Floor of a drone's deck, with a camera hung below. Datum: centre.

- Four sides, frames turned -29, 61, 151 and 241 degrees. In each:
  - corner block, M3 at (164,-200), (186,-200), (186,-150), (166,-130)
  - side wall, 2.9 mm screws at (200,135), (200,50), (197,15), (189,-67), (166,-109); two 11.4 x 2.2 mm tabs at (203,67), (196.5,-19.5)
  - connector, M3 at (82,-172), (90,-172)
  - hinge bracket, level with the sheet, from x = 195.5 outward at y -207.5 to -152.5
- Ribs at 45 degrees and every 90: M3 at radii 43, 74, 184.
- Standoffs at 0 degrees and every 90: M4 at radius 43.
- Bay panels, every 90 degrees: M3 at radius 55 (0 degrees) and 130 (±32). Bay walls stand at radius 135-136.
- Two M6 aerials, radius 182, at 67 and 72 degrees.
- Centre: 50 mm square way for leads, closed by a glued cap whose plug is 49.4 mm square with 7 mm corner radii.
- Loads: 312 N on the standoffs; 1.8 kN in-plane at each corner.
- 300 a year.

All the interfaces lie in one plane, so this is a flat sheet cut by laser, holes included, and then anodised. I use 2 mm 7075 because the corner loads run in the plane of the sheet. A single 14 mm spoke would carry 1.8 kN at 64 MPa, or at 85 MPa where a rib's 3.4 mm screw hole crosses it.

The outline is a disc of 208 mm radius with four pointed corners that reach under the corner blocks. Three rings of windows lighten the disc and leave eight spokes, each 14 mm wide. Four spokes follow the ribs and four the standoffs' directions, so those screw lines have metal under them. The band between 124 and 139 mm radius stays whole as a seat for the bay walls.

The sheet alone would be soft under the hanging load. The standoffs sit close to the inner ends of the ribs, which stiffen the floor there. The M3, M4 and M6 holes have clearance, and the walls' tabs drop into slots. The walls' 2.9 mm screws pass 3.4 mm holes, so each boss may lie 0.25 mm off its place. Holes of 3 mm would leave only 0.1 mm of play, too little for five bosses spread over 246 mm of a moulded wall.

The model, in FreeCAD:

```python
"""Lower plate."""

import math
import FreeCAD as App
import Part
from FreeCAD import Vector

Z = Vector(0, 0, 1)
CLEAR = {2.5: 2.9, 3: 3.4, 4: 4.5, 5: 5.5}


def polar(radius, angle):
    return radius * math.cos(math.radians(angle)), radius * math.sin(math.radians(angle))


def circle_of(radius, count, first=0):
    return [polar(radius, first + 360 * k / count) for k in range(count)]


def turn_xy(point, angle):
    return polar(math.hypot(*point), math.degrees(math.atan2(point[1], point[0])) + angle)


PLATE = 2
TWIST = -29
SIDE_ANGLES = [TWIST + 90 * k for k in range(4)]
CORE_R = 208
CORNER = [(0, -CORE_R), (195, -CORE_R), (195, -150), (168, -123)]
WINDOW_RINGS, SPOKE = [(60, 88), (98, 124), (139, 162)], 14
RIM_SLOTS = [(172, 192, -32, -17), (172, 192, -15, 3)]
CORNER_WINDOWS = [[(96, -196), (135, -196), (135, -158)], [(143, -191), (179, -191), (143, -155)]]
CENTRE_HOLE = 50
BLOCK_SCREWS = [(164, -200), (186, -200), (186, -150), (166, -130)]
RIB_SCREWS = (74, 184)
PANEL_SCREWS = [polar(55, 0), polar(130, 32), polar(130, -32)]
WALL_LINE = [(204, 157), (204, 40), (192, -72), (166, -116)]
WALL_T = 2.2
WALL_TAB = 12
WALL_TABS = [(0, 90), (1, 60)]
WALL_BOSSES = [(0, 22), (0, 107), (1, 26), (1, 108), (2, 45)]
BOSS_IN = 3.9
POWER_POST_R = 43
POWER_POSTS = circle_of(POWER_POST_R, 4, 45)
BOOM_SOCKET_AT = (90, -172)
BOOM_SOCKET_SCREWS = (-8, 0)
WHIP_SEATS = [polar(182, 67), polar(182, 72)]
STANDOFFS = circle_of(43, 4)


def drill(d, points):
    return [Part.makeCylinder(d / 2, PLATE, Vector(x, y, 0)) for x, y in points]


def prism(edges, radius=0):
    """A plate-thick solid inside a closed run of edges, with its upright edges rounded."""
    solid = Part.Face(Part.Wire(edges)).extrude(Z * PLATE)
    if radius:
        solid = solid.makeFillet(radius, [e for e in solid.Edges if e.BoundBox.ZLength > PLATE / 2])
    return solid


def outline(corners, radius):
    """A window through corners (x, y)."""
    points = [Vector(x, y, 0) for x, y in corners]
    return prism(Part.makePolygon(points + points[:1]).Edges, radius)


def sector(inner, outer, first, last, web, radius):
    """A window between two radii and two spokes of width web."""
    def rim(r, angle, way=0):
        return Vector(*polar(r, angle + way * math.degrees(math.asin(web / 2 / r))))

    middle = (first + last) / 2
    a, b, c, d = rim(outer, first, 1), rim(outer, last, -1), rim(inner, last, -1), rim(inner, first, 1)
    return prism([
        Part.Arc(a, rim(outer, middle), b).toShape(),
        Part.makeLine(b, c),
        Part.Arc(c, rim(inner, middle), d).toShape(),
        Part.makeLine(d, a),
    ], radius)


def tab_slot(length, radius):
    """A slot along x, with its end arcs centred length apart."""
    x = length / 2
    a, b, c, d = Vector(-x, -radius, 0), Vector(x, -radius, 0), Vector(x, radius, 0), Vector(-x, radius, 0)
    return prism([
        Part.makeLine(a, b),
        Part.Arc(b, Vector(x + radius, 0, 0), c).toShape(),
        Part.makeLine(c, d),
        Part.Arc(d, Vector(-x - radius, 0, 0), a).toShape(),
    ])


def wall_seat(flat, along, depth):
    """A point at a depth inside the side wall's skin, and the direction of the wall there."""
    a, b = Vector(*WALL_LINE[flat]), Vector(*WALL_LINE[flat + 1])
    run = (a - b).normalize()
    return a - run * along - run.cross(Z) * depth, run


WALL_FEET = [tuple(wall_seat(flat, along, BOSS_IN)[0])[:2] for flat, along in WALL_BOSSES]


def on_sides(points):
    return [turn_xy(p, angle) for angle in SIDE_ANGLES for p in points]


BOOM_SOCKET_HOLES = on_sides([(BOOM_SOCKET_AT[0] + x, BOOM_SOCKET_AT[1]) for x in BOOM_SOCKET_SCREWS])


def sheet():
    """The round core with its four corners."""
    end = math.degrees(math.atan2(CORNER[-1][1], CORNER[-1][0]))
    edges = []
    for angle in SIDE_ANGLES:
        points = [Vector(*turn_xy(p, angle)) for p in CORNER + [polar(CORE_R, end)]]
        edges += [Part.makeLine(a, b) for a, b in zip(points, points[1:])]
        edges.append(Part.Arc(points[-1], Vector(*polar(CORE_R, angle + end / 2)), Vector(*polar(CORE_R, angle))).toShape())
    return prism(edges)


def chassis_plate():
    """The sheet with its windows, its slots and most of its holes."""
    side = [outline(w, 3) for w in CORNER_WINDOWS] + [sector(*slot, 6, 3) for slot in RIM_SLOTS]
    for flat, along in WALL_TABS:
        point, run = wall_seat(flat, along, WALL_T / 2)
        slot = tab_slot(WALL_TAB, 1.3)
        side.append(slot.rotated(Vector(), Z, math.degrees(math.atan2(run.y, run.x))).translated(point))
    cuts = [s.rotated(Vector(), Z, angle) for angle in SIDE_ANGLES for s in side]

    ring = [sector(inner, outer, 0, 45, SPOKE, 4) for inner, outer in WINDOW_RINGS]
    cuts += [s.rotated(Vector(), Z, 45 * k) for k in range(8) for s in ring]

    h = CENTRE_HOLE / 2
    cuts.append(outline([(-h, -h), (h, -h), (h, h), (-h, h)], 7))

    cuts += drill(CLEAR[3], on_sides(BLOCK_SCREWS) + [p for r in RIB_SCREWS for p in circle_of(r, 4, 45)])
    cuts += drill(CLEAR[3], [turn_xy(p, 90 * k) for k in range(4) for p in PANEL_SCREWS])
    cuts += drill(CLEAR[3], on_sides(WALL_FEET))  # wide for 2.9 mm screws, as the walls are moulded
    return sheet().cut(cuts)


plate = chassis_plate()
holes = drill(CLEAR[4], STANDOFFS)
holes += drill(CLEAR[3], POWER_POSTS + BOOM_SOCKET_HOLES)
holes += drill(6.5, WHIP_SEATS)

result = plate.cut(holes)
Part.show(result)
```
